This shaft carries a welding table's faceplate and drives it. Distances run down from the face that the table's hub sits on.

- At 0: hub with a 20 mm pilot bore, six M6 screws on a 42 mm circle and a 5 mm dowel.
- 1.5 to 14.5: drag-brake ring, bore 54.
- 15 to 36: drive gear, bore 36, keyway for a 10 x 8 key.
- 36 to 50: seal sleeve, bore 35.05.
- 50 to 68: taper roller bearing, bore 35.
- 95 to 112: taper roller bearing, bore 30, then tab washer and M30 x 1.5 nut, 8.3 mm together.

The gear seat also passes 200 A of welding current. Peak torque is 78 N·m. With the shaft level it carries 25 kg, 74 mm beyond the hub face, and 12 kg of plate and hub at 17 mm. Speed is below 10 rpm. 200 a year.

Gear, sleeve and bearings all go on from the nut's end, so the seats step up toward the table: 30.02, 35.02 and 36.04 mm, then a 53.94 mm neck for the brake. Seats and thread are turned in one chucking, which keeps them true to each other, and the seats are ground.

Strength doesn't decide the diameters. At the upper bearing the overhung loads give about 42 N·m, or 10 MPa on 35 mm. Plain C45 is enough.

The gear seat is 0.04 mm over its bore. The shrink fit gives the current a tight metal contact, and a keyway 20 mm long backs it up for torque.

The wide neck also has room for six M6 threads and the dowel hole. A 19.97 mm pilot centres the hub. At the other end a relief lets the nut draw up fully, and a milled slot takes the washer's tongue.

CAD program (OpenSCAD, mm):

```openscad
// Spindle, with the table's end up. The face that the hub sits on is at z = 31, so z = 0 lies 31 mm below it.

$fn = 96;
eps = 0.01;

EDGE = 0.5;  // lead-in chamfer
SLIP = 0.03;  // off a shaft that is pushed in by hand
TIGHT = 0.02;  // on a shaft that is pressed in (m6)
SHRINK = 0.04;  // on the table gear's seat: H7/s6
LOOSE = 0.2;  // play in a drilled, milled or printed place
END_GAP = 0.5;  // the gear seat starts this far inside the gear's hub, so that the sleeve bears on the gear
PITCH = [[4, 0.7], [5, 0.8], [6, 1], [8, 1.25], [10, 1.5]];
CORE = [[4, 3.3], [5, 4.2], [6, 5], [8, 6.8], [10, 8.5]];  // tap drills
KEYS = [[4, 2.5], [5, 3], [8, 4], [10, 5]];  // DIN 6885, by width: depth in the shaft
NECK_TOP = 31;
NECK_D = 54;
PILOT_D = 20;
PILOT_L = 6;
HUB_PCD = 42;
HUB_SCREWS = 6;
HUB_THREAD = 10;
DOWEL = [5, 12];
DOWEL_DEPTH = 6.5;
UPPER_BEARING = [35, 62, 18, 14];  // 32007: bore, outside, width, cup
LOWER_BEARING = [30, 55, 17, 13];  // 32006
UPPER_SEAT = -37;  // the cups' backs
LOWER_SEAT = -64;
GEAR_SEAT = 36;
GEAR_KEY = [10, 20];
TAB_W = 5;
TAB_DEPTH = 2.5;
SPINDLE_END = -90.5;
RELIEF_D = 27.7;
RELIEF_W = 3;
GEAR_FOOT = -5;
GEAR_HUB_L = 21;
BRAKE_PLAY = 0.06;

// One corner of a step, chamfered if it stands out from the step next to it; way is 1 at the step's start, -1 at its end.
function corner(d, other, z, way) =
    let (
        drop = is_undef(other) ? 2 * EDGE : (d - other) / 2,
        c = round(10 * max(0, min(EDGE, 0.5 * drop))) / 10
    )
    c == 0 ? [[d / 2, z]]
    : way > 0 ? [[d / 2 - c, z], [d / 2, z + c]]
    : [[d / 2, z - c], [d / 2 - c, z]];

// Points [r, z] of a stepped shaft; a step is [diameter, where it ends]. Its outer corners are chamfered.
function stepped(start, steps) = [
    for (k = [0 : len(steps) - 1])
        let (
            d = steps[k][0],
            below = k > 0 ? steps[k - 1] : [undef, start],
            above = k < len(steps) - 1 ? steps[k + 1][0] : undef
        )
        each concat(corner(d, below[0], below[1], 1), corner(d, above, steps[k][1], -1))
];

GEAR_TOP = GEAR_FOOT + GEAR_HUB_L;
NUT_SEAT = LOWER_SEAT - LOWER_BEARING[2];
SPINDLE_OUTSIDE = stepped(SPINDLE_END, [
    [LOWER_BEARING[0], NUT_SEAT],
    [LOWER_BEARING[0] + TIGHT, UPPER_SEAT - 3],
    [UPPER_BEARING[0] + TIGHT, GEAR_FOOT + END_GAP],
    [GEAR_SEAT + SHRINK, GEAR_TOP],
    [NECK_D - BRAKE_PLAY, NECK_TOP],
    [PILOT_D - SLIP, NECK_TOP + PILOT_L]
]);

module shaft() {
    rotate_extrude()
        polygon(concat([[0, SPINDLE_END]], SPINDLE_OUTSIDE, [[0, NECK_TOP + PILOT_L]]));
}

module annulus(d, other_d, start, end) {
    rotate_extrude()
        translate([other_d / 2, start])
            square([(d - other_d) / 2, end - start]);
}

// A slot along Z, cut from its floor at x = 0 towards +x.
// Its ends close on a flat, which keeps the keyway just clear of the gear seat's lower face.
module slot(length, width, depth) {
    rotate([0, 90, 0])
        linear_extrude(depth)
            hull()
                for (side = [-1, 1])
                    translate([side * (length - width) / 2, 0])
                        rotate(180 / $fn)
                            circle(d = width);
}

// A keyway on the +x side of a shaft along Z.
module keyway(shaft_d, key, middle) {
    translate([shaft_d / 2 - lookup(key[0], KEYS), 0, middle])
        slot(key[1], key[0], shaft_d);
}

// A tapped hole below z = 0: thread, run-out and the drill's point.
module tapped(d, depth) {
    core = lookup(d, CORE);
    drilled = depth + 1.5 * lookup(d, PITCH);
    rotate_extrude()
        polygon([
            [0, -drilled - 0.3 * core],
            [core / 2, -drilled],
            [core / 2, -depth],
            [d / 2, -depth],
            [d / 2, eps],
            [0, eps]
        ]);
}

module spindle() {
    difference() {
        shaft();

        annulus(NECK_D, RELIEF_D, NUT_SEAT - RELIEF_W / 2, NUT_SEAT + RELIEF_W / 2);

        keyway(GEAR_SEAT, GEAR_KEY, GEAR_FOOT + GEAR_HUB_L / 2);

        // for the tab washer's tongue
        translate([LOWER_BEARING[0] / 2 - TAB_DEPTH - LOOSE, 0, SPINDLE_END])
            slot(2 * (NUT_SEAT - SPINDLE_END) + TAB_W + LOOSE, TAB_W + LOOSE, TAB_W);

        translate([0, 0, NECK_TOP]) {
            for (k = [0 : HUB_SCREWS - 1])
                rotate(k * 360 / HUB_SCREWS)
                    translate([HUB_PCD / 2, 0, 0])
                        tapped(6, HUB_THREAD);

            rotate(180 / HUB_SCREWS)
                translate([HUB_PCD / 2, 0, -DOWEL_DEPTH - 1])
                    cylinder(d = DOWEL[0], h = DOWEL_DEPTH + 1 + eps);
        }
    }
}

spindle();
```
